Four legs carry a spraying drone, and each needs a foot-piece that joins it to the underside of a flat 3 mm floor plate. The datum is the point where the leg's axis meets that underside. The leg is a 20 mm round tube with a 1.5 mm wall, leaning outward by 20° from the vertical; its end lies 9 mm down the axis, and a 4.1 mm hole crosses it fore and aft 38 mm down. M4 screws come through the plate from above, 11 mm to either side in the direction of lean and 15 mm fore and aft. A hard landing pushes up on the foot with 187 N, 219 mm outboard, which is 41 N·m if nothing else helps. A bent leg must be easy to change. Crop chemicals and wash water reach it. 8,000 a year.

A leaning bore under a level flange is awkward to mill from solid but easy to cast, and 8,000 a year pays for a die with slides. I use A380, bore the seat after casting, and powder-coat it with the seat, the bolt hole and the threads masked: the coat is 0.06 mm thick or more, and the tube has only 0.05 mm of play all round. A conversion coat, less than 0.002 mm thick, goes on everywhere before the powder and protects the masked places too; grease in the seat keeps the wet from corroding the leg fast.

The seat is 20.1 mm wide and 41 mm long, from a shoulder at 9 mm to the mouth at 50 mm. Over that length 41 N·m becomes roughly 1.5 kN at each end, on a wall of about 3.5 mm. The hole above the shoulder is no wider than 16 mm, so the tube's end bears all round.

One M4 bolt crosses the leg through two bosses, 29 mm over their faces. Undo it and the socket lets the leg go.

The flange is 5.6 mm thick at its middle and, with the draft, 5.2 mm at the four plate screws, for which it is tapped, so nobody has to hold nuts from below. The full moment loads the two screws on one side with about 0.8 kN each.

The model, in CadQuery:

```python
"""Leg socket."""

import math
import cadquery as cq


def sin(degrees):
    return math.sin(math.radians(degrees))


def cos(degrees):
    return math.cos(math.radians(degrees))


def tan(degrees):
    return math.tan(math.radians(degrees))


def corners(x, y):
    return [(x, y), (-x, y), (-x, -y), (x, -y)]


DRAFT = 1.5
SPLAY = 20
LEG_D = 20
SOCKET_D, SOCKET_L, SOCKET_STOP, SOCKET_BOLT, SOCKET_BOSS = 27, 50, 9, 38, 14.5  # diameter; mouth, shoulder and bolt, down the leg's axis; each boss's face, out from that axis
SOCKET_BORE = LEG_D + 0.1
SOCKET_FLANGE, SOCKET_SCREWS = (31, 39, 5), corners(11, 15)


def outline(points, radius):
    """A polygon with rounded corners."""
    return cq.Sketch().polygon([*points, points[0]]).vertices().fillet(radius)


def rod(at, along, d, length, end_d=None):
    """A round boss or bore; with end_d, a cone."""
    if end_d is None:
        return cq.Workplane(obj=cq.Solid.makeCylinder(d / 2, length, at, along))
    return cq.Workplane(obj=cq.Solid.makeCone(d / 2, end_d / 2, length, at, along))


def lug(sketch, width, draft=DRAFT):
    """A lug across the parting plane y = 0, drafted to both sides."""
    return cq.Workplane("XZ").placeSketch(sketch).extrude(width / 2, taper=draft).mirror("XZ", union=True)


LEG_WAY = cq.Vector(sin(SPLAY), 0, -cos(SPLAY))  # down the leg, which leans toward +x


def socket_body():
    length, width, thick = SOCKET_FLANGE
    flange = outline([(-length / 2, -thick - 0.6), (length / 2, -thick - 0.6), (length / 2, thick), (-length / 2 - (2 * thick + 0.6) * tan(SPLAY), thick)], 2)
    body = rod(LEG_WAY * -10, LEG_WAY, SOCKET_D, SOCKET_L + 10).union(lug(flange, width))
    for side in (1, -1):
        body = body.union(rod(LEG_WAY * SOCKET_BOLT, cq.Vector(0, side, 0), 11, SOCKET_BOSS, 9.5))
    return body.cut(cq.Workplane("XY").box(100, 100, 50, centered=(True, True, False)))


screw_holes = cq.Workplane("XY").pushPoints(SOCKET_SCREWS).circle(4 / 2).extrude(-(SOCKET_FLANGE[2] + 1))
bolt_hole = rod(LEG_WAY * SOCKET_BOLT + cq.Vector(0, SOCKET_BOSS, 0), cq.Vector(0, -1, 0), 4.1, 2 * SOCKET_BOSS)

result = (
    socket_body()
    .cut(rod(LEG_WAY * SOCKET_STOP, LEG_WAY, SOCKET_BORE, SOCKET_L))
    .cut(rod(LEG_WAY * (SOCKET_L - 0.5), LEG_WAY, SOCKET_BORE, 1, SOCKET_BORE + 2))
    .cut(rod(LEG_WAY * SOCKET_STOP, LEG_WAY * -1, 16, 20, 14))
    .cut(screw_holes)
    .cut(bolt_hole)
)
```
